The electronics of a cargo drone sit under a two-part hood. This is its lower part, a skirt round the frame; the lid above comes off for service and seals on it with a foam strip.

Heights are from the joint with the lid, y along the aircraft. At the joint the hood measures 366 × 444 mm, with corners cut by 44 mm and a 12 mm recess in the middle of each side and end. Four level 50 mm tubes leave at 45° from (0, ±38), with their axes at -31. The skirt must go on from above after they are fitted. On its way down it passes the frame's upper deck, at 4 to 7, whose outline lies 15 mm inside the hood's, and the tubes' clamps, which reach x = ±169.7 and y = ±207.7. The frame's floor, 360 × 438 mm, lies at -66 to -69 and should be hidden. Bars with M3 threads stand at y = ±210.8, at x = -58, 0 and 58, height -61.5.

It carries only wind and handling, in sun and rain. The colour is bright red. 200 a year.

A large, light shell at 200 a year suits thermoforming: one tool and coloured sheet. ASA keeps its colour and toughness in sunlight. The wall is 2 mm.

The skirt follows the lid's outline and hangs to -73, just past the frame's floor. Its sides flare 3° downward, so it leaves the tool easily and slips over the frame. Vertical edges have a 4 mm radius and the top edge 2.8 mm, since sheet thins at sharp corners.

At the top a flange about 10 mm wide turns inward. Its opening passes the clamps with 3.3 mm to spare at the sides, so it can't be much wider. It stiffens the rim and gives the foam strip its seat.

Four notches, 54 mm wide and open at the bottom, let the skirt drop over the tubes with 2 mm of room. Under each tube they leave 54 mm of the floor's edge in sight; a skirt in one piece can't close there and still go on from above. To hide it, a separate strip of red ASA, 15 mm high and bent round the corners on both sides of the notch, must be stuck to the skirt's outside under each tube with outdoor mounting tape, once the skirt is on. The notches leave only a narrow bridge under the flange, the part's weak spot in handling. Six 3.4 mm holes, three in each end recess, meet the bars. Notches and holes are cut after forming.

The model, in CadQuery:

```python
"""Surround."""

import math
import cadquery as cq

CLEAR = {2.5: 2.9, 3: 3.4, 4: 4.5, 5: 5.5, 6: 6.6}
SIDES = (1, -1)
ARM_ANGLES = (45, 135, 225, 315)
ARM_OFFSET = 38
ARM_Z = 717
CLAMP_H = 35
FLOOR_Z = ARM_Z - CLAMP_H
BAR_H = 9
RIM_Z, BELT_Z, HOOD_WALL, SHELL_TRIM = 675, 748, 2, 0.5  # each shell ends SHELL_TRIM short of the crease
BELT_RING = (183, 222, 44, 69, 94)
RECESS, SKIRT_DRAFT, FLANGE_W, NOTCH_D = 12, 3, 10, 54
SKIRT_SCREW_XS, SKIRT_SCREW_Z = (-58, 0, 58), FLOOR_Z + BAR_H / 2
ANTENNA_X = 237


def hood_corners(half_w, half_l, cut, side, end):
    quarter = [(half_w - RECESS, side - RECESS), (half_w, side), (half_w, half_l - cut),
               (half_w - cut, half_l), (end, half_l), (end - RECESS, half_l - RECESS)]
    half = quarter + [(-x, y) for x, y in quarter[::-1]]
    return half + [(-x, -y) for x, y in half]


def hood_outline(inset=0.0):
    """The hood's outline at the crease, moved in by `inset`."""
    low, lines = hood_corners(*BELT_RING), []
    for a, b in zip(low, low[1:] + low[:1]):
        length = math.dist(a, b)
        nx, ny = (b[1] - a[1]) / length, (a[0] - b[0]) / length
        lines.append((nx, ny, nx * a[0] + ny * a[1] - inset))
    return [((c * e - b * f) / (a * e - b * d), (a * f - c * d) / (a * e - b * d))
            for (a, b, c), (d, e, f) in zip(lines[-1:] + lines, lines)]


def hood_section(z, radius, inset):
    points = hood_outline(inset)
    section = cq.Sketch().polygon(points + points[:1]).vertices().fillet(radius)
    return section.moved(cq.Location((0, 0, z)))


def surround_body(wall=0.0, start=RIM_Z - BELT_Z):
    flare = math.tan(math.radians(SKIRT_DRAFT))
    sections = [hood_section(z, 4 - wall, inset=wall + z * flare) for z in (start, -SHELL_TRIM - wall)]
    return cq.Workplane("XY").placeSketch(*sections).loft(ruled=True)


surround = (
    surround_body()
    .edges(">Z").fillet(HOOD_WALL + 0.8)
    .cut(surround_body(HOOD_WALL, start=RIM_Z - BELT_Z - 1))
    .cut(cq.Workplane("XY").placeSketch(hood_section(0, 9, inset=FLANGE_W)).extrude(-5))
)

notch = (
    cq.Workplane("YZ", origin=(ANTENNA_X, 0, 0))
    .center(0, -NOTCH_D / 2)
    .slot2D(2 * NOTCH_D, NOTCH_D, 90)
    .extrude(-20)
)
for angle in ARM_ANGLES:
    surround = surround.cut(
        notch.rotate((0, 0, 0), (0, 0, 1), angle)
        .translate((0, math.copysign(ARM_OFFSET, 180 - angle), ARM_Z - BELT_Z))
    )

screw_z = SKIRT_SCREW_Z - BELT_Z
screw_y = BELT_RING[1] - RECESS - screw_z * math.tan(math.radians(SKIRT_DRAFT)) + 0.45
for j in SIDES:
    seats = cq.Plane(origin=(0, j * (screw_y + 1), screw_z), xDir=(1, 0, 0), normal=(0, j, 0))
    surround = surround.cut(
        cq.Workplane(seats)
        .pushPoints([(x, 0) for x in SKIRT_SCREW_XS])
        .circle(CLEAR[3] / 2)
        .extrude(-5)
    )

result = surround
```
